- A control box under a cart's side beam has a door that swings open by 170°. This part holds the rubber bumper that ends the swing.
- The bumper is 25 mm across and 20 mm tall, held by one M6 × 10 screw whose head sits 4 mm above the bumper's base.
- It meets the door's outer face 150 mm from the hinge line. The open door stands at 10° to the beam.
- The beam's underside is flat and 75 mm wide. The door's top edge is 3 mm below it. Where the bumper meets the open door, the door's outer face is 8 mm in from the beam's outer edge, which leaves 67 mm of beam behind it.
- Someone may push the door's free edge, 650 mm from the hinge, with 100 N.
- 120 a year, for a welded and painted frame.

Leverage makes the push at the bumper 100 × 650 / 150 = 430 N. That is little for steel, so handling and stock decide the shape: a 45 mm length of 50 × 50 × 5 angle in S235, sawn and welded by its end under the beam.

One leg faces the door and carries the bumper. The other braces it against the push. The two legs also let the piece stand firmly at 10° to the beam while it is welded. The bracing leg is on the side away from the hinge, where the door leans out. Its far corner is then 70 × cos 10° − 22.5 × sin 10° = 65 mm in from the door's face at the bumper, so the whole end lies under the beam.

The M6 hole is tapped in the 5 mm leg, so no nut is needed. It lies 18 mm above the lower end, which puts it 27 mm below the beam. The whole bumper then meets the door, with over 11 mm of door above it. If the bumper's leg took the push alone, bent flat with a 27 mm lever, the stress would be 430 × 27 / (50 × 5² / 6) = 56 MPa, a quarter of S235's yield. The bracing leg takes part of that.

The part in FreeCAD (millimetres):

```python
"""Door stop."""

import FreeCAD as App
import Part
from FreeCAD import Vector

HANGER_LEG = 50
HANGER_T = 5
DOOR_STOP_L, DOOR_STOP_UP = 45, 18


def angle_bar(length):
    """Angle 50 x 5 along z with its corner on the axis."""
    bar = Part.makeBox(HANGER_LEG, HANGER_T, length)
    bar = bar.fuse(Part.makeBox(HANGER_T, HANGER_LEG, length))
    return bar.removeSplitter()


ANGLE_HOLE_AT = (HANGER_LEG + HANGER_T) / 2
DOOR_STOP_HOLE = (ANGLE_HOLE_AT, DOOR_STOP_UP)
length = DOOR_STOP_L
hole = 6
places = [DOOR_STOP_HOLE]

bracket = angle_bar(length)
for x, z in places:
    bracket = bracket.cut(
        Part.makeCylinder(hole / 2, HANGER_T, Vector(x, 0, z), Vector(0, 1, 0))
    )

result = bracket
Part.show(result)
```
